- One side of a chip conveyor's head, where the belt turns over a driven shaft and drops wet steel chips. x counts from the tail end, z from the shop floor.
- The incline's side wall, 3 mm thick, ends on the line from (3521, 1097) to (3376, 1181).
- The neck floor lies at z = 1097 up to x = 3790. Beyond that, chips need a free drop below z = 1168.
- Cover bars follow the top: z = 1407 from x = 3506 forward, 60° behind. The end plate stands at x = 4062, with an M8 bolt at (4044, 1201).
- The 30 mm shaft lies at z = 1309 and adjusts from x = 3810 to 3873. It arrives with 146 mm sprockets inside the walls and bearings outside.
- Bearing guides lie outside, 52 to 68 mm above and below the shaft.
- Chain guard bolts, M8: (3723, 1386), (3973, 1386).
- Belt joining pins with 15 mm heads enter at (3862, 1345).
- Worst bearing pull: 2.8 kN toward the tail.
- 300 a year.

Everything here lies in one plane, so the wall is a flat laser-cut blank of 3 mm S235, the same thickness as the side wall it is butt welded to. The seam runs square across the incline, its shortest line at 168 mm.

The shaft comes with its sprockets and bearings already on, and neither would pass a closed hole of the shaft's size. The slot is therefore open to the front. It is 40 mm high, which leaves 5 mm above and below the shaft, and its rear end at x = 3795 just admits the shaft set fully back. The guides are welded above and below the slot, so the 2.8 kN bearing pull enters the sheet on both sides of it.

A 16 mm hole passes the joining pins' 15 mm heads, so the belt can be opened without taking the wall apart. The lower edge steps up to z = 1168 over the bin, with a slit 5 mm wide at the step. Holes of 9 mm take the M8 bolts; two more flank the slot. Ahead of the shaft the 40 mm slot stays open, and a hand can reach the turning sprocket through it. On the side without the drive a fixed guard must cover it where the conveyor is set up, before the belt runs; these two holes can hold it. The wall is painted after welding.

The model, in build123d:

```python
"""Head wall."""

import math
from build123d import *

LENGTH = 4064
SHEET = 3
ANGLE = 60
SIN, COS = math.sin(math.radians(ANGLE)), math.cos(math.radians(ANGLE))
FOOT_X = 2888  # where the incline's underside meets the floor
DEPTH = 168
COVER_T = 2
NECK_X = 3790
NECK_Z = 1097
DISCHARGE_Z, FLANGE_Z = 1168, 1407
SLIT_W, SLIT_H = 5, 22  # at the discharge's rear edge
HEAD_END = LENGTH - 2 * COVER_T
SEAM_S = NECK_Z / SIN
TAB_X = 4044
TAB_Z = 1201
CLEAR_M8 = 9
PITCH = 63
SHAFT_X, SHAFT_Z, TEETH = 3830, 1309, 6
PITCH_R = PITCH / 2 / math.sin(math.pi / TEETH)
SHAFT_D = 30
TAKE_UP = (-20, 43)
SLOT_W, SLOT_HOLES = 40, [(156, -40), (156, 40)]  # on the side without the drive the slot is open, like the discharge below, and a notched signal disc turns bare on the shaft's end: all three are guarded where the conveyor is set up
PIN_HOLE_D, PIN_HOLE_ANGLE = 16, 35  # the master pin passes here with the take-up set right back
CHAIN_GUARD_X = 18
CHAIN_GUARD_SPAN = 250
CHAIN_GUARD_Z = 77
SIDES = (-1, 1)


def slope(s, n):
    """x and z of a point of the incline."""
    return FOOT_X + s * COS - n * SIN, s * SIN + n * COS


def level(n, z):
    """The point at height z that lies n inside the incline's underside."""
    return slope((z - n * COS) / SIN, n)


def polar(r, degrees, about=(0, 0)):
    return about[0] + r * math.cos(math.radians(degrees)), about[1] + r * math.sin(math.radians(degrees))


KNEE_X = level(DEPTH, FLANGE_Z)[0]
PIN_HOLE = polar(PITCH_R, PIN_HOLE_ANGLE, (TAKE_UP[0], 0))


def outline(*points):
    with BuildSketch() as face:
        with BuildLine():
            Polyline(*points, close=True)
        make_face()
    return face.sketch


with BuildPart() as wall:
    with BuildSketch(Plane.XZ):
        add(outline(slope(SEAM_S, 0), (NECK_X, NECK_Z), (NECK_X, DISCHARGE_Z + SLIT_H), (NECK_X + SLIT_W, DISCHARGE_Z + SLIT_H), (NECK_X + SLIT_W, DISCHARGE_Z),
                    (HEAD_END, DISCHARGE_Z), (HEAD_END, FLANGE_Z), (KNEE_X, FLANGE_Z), slope(SEAM_S, DEPTH)))
        with Locations((SHAFT_X + TAKE_UP[0] - SHAFT_D / 2, SHAFT_Z)):  # the shaft goes in here
            SlotOverall(2 * (LENGTH - SHAFT_X), SLOT_W, align=(Align.MIN, Align.CENTER), mode=Mode.SUBTRACT)
        with Locations((SHAFT_X, SHAFT_Z)):
            with Locations(*SLOT_HOLES, *[(CHAIN_GUARD_X + e * CHAIN_GUARD_SPAN / 2, CHAIN_GUARD_Z) for e in SIDES]):
                Circle(CLEAR_M8 / 2, mode=Mode.SUBTRACT)
            with Locations(PIN_HOLE):
                Circle(PIN_HOLE_D / 2, mode=Mode.SUBTRACT)
        with Locations((TAB_X, TAB_Z)):
            Circle(CLEAR_M8 / 2, mode=Mode.SUBTRACT)
    extrude(amount=SHEET / 2, both=True)

result = wall.part
```
